Two of these screws hold a microscope's slide holder to its moving cross slide, and users remove them by hand to clean the stage. Heights count from the stage's top face: the holder is 1 mm stainless sheet with 3.2 mm holes and its upper side at 1.1 mm, and below it the aluminium cross slide, tapped M3 right through, reaches from 0.1 mm above to 5 mm below. Objectives swing across, so nothing may stand higher than 7.5 mm, and the stage plate's channel floor lies 7.8 mm below. The holder sees only the few newtons of a finger opening the slide clamp. The screws are wiped with 70% ethanol; at two a microscope, 8,000 are needed a year.

Height is scarce above the stage. The head ends 6.3 mm over the holder, 7.4 mm over the stage, and the 6 mm shank stops 0.1 mm short of the cross slide's underside.

A 7.5 mm knurled head lets fingertips tighten the screw without a tool. It sits on a 5.5 mm collar, 2.1 mm high, which lifts the knurl off the sheet so that fingers can reach its full height. The collar covers the 3.2 mm hole and does the clamping.

The first millimetre under the collar is relieved to 2.3 mm. The thread can run out there, inside the sheet's thickness, and all 5 mm of thread lie in the cross slide. If fingers give 100 N mm, the pull is about 100/(0.2 x 3) = 167 N, or 40 MPa in the 4.15 mm² neck, so brass is strong enough.

C360 turns and knurls quickly from bar at 8,000 a year; chrome plating keeps it bright under handling and alcohol.

CAD program (FreeCAD, mm):

```python
"""Thumbscrew; z = 0 is the collar's underside, 1.1 mm above the stage's top face."""

import FreeCAD as App
import Part
from FreeCAD import Vector

THUMB_HEAD = (2.1, 6.3)
AXIS = Vector(0, 0, 1)


def turn(*profile):
    """Revolves a section of (diameter, z) corners about z."""
    points = [Vector(d / 2, 0, z) for d, z in profile]
    face = Part.Face(Part.makePolygon(points + points[:1]))
    return face.revolve(Vector(), AXIS, 360)


def knurl(shape, d, z0, z1, count, depth=0.25):
    r = d / 2
    points = [
        Vector(r - depth, 0, z0),
        Vector(r, -depth, z0),
        Vector(r + depth, 0, z0),
        Vector(r, depth, z0),
    ]
    groove = Part.Face(Part.makePolygon(points + points[:1])).extrude(Vector(0, 0, z1 - z0))
    # The first groove runs along the seam of the turned shape, so every land stays one face
    grooves = [groove.rotated(Vector(), AXIS, i * 360 / count) for i in range(count)]
    return shape.cut(grooves).rotated(Vector(), AXIS, 180 / count)


neck, top = THUMB_HEAD
screw = turn((0, -6), (3, -6), (3, -1), (2.3, -1), (2.3, 0), (5.5, 0), (5.5, neck), (7.5, neck), (7.5, top - 0.5), (6.5, top), (0, top))
screw = knurl(screw, 7.5, neck, top, 20)

result = screw
Part.show(result)
```
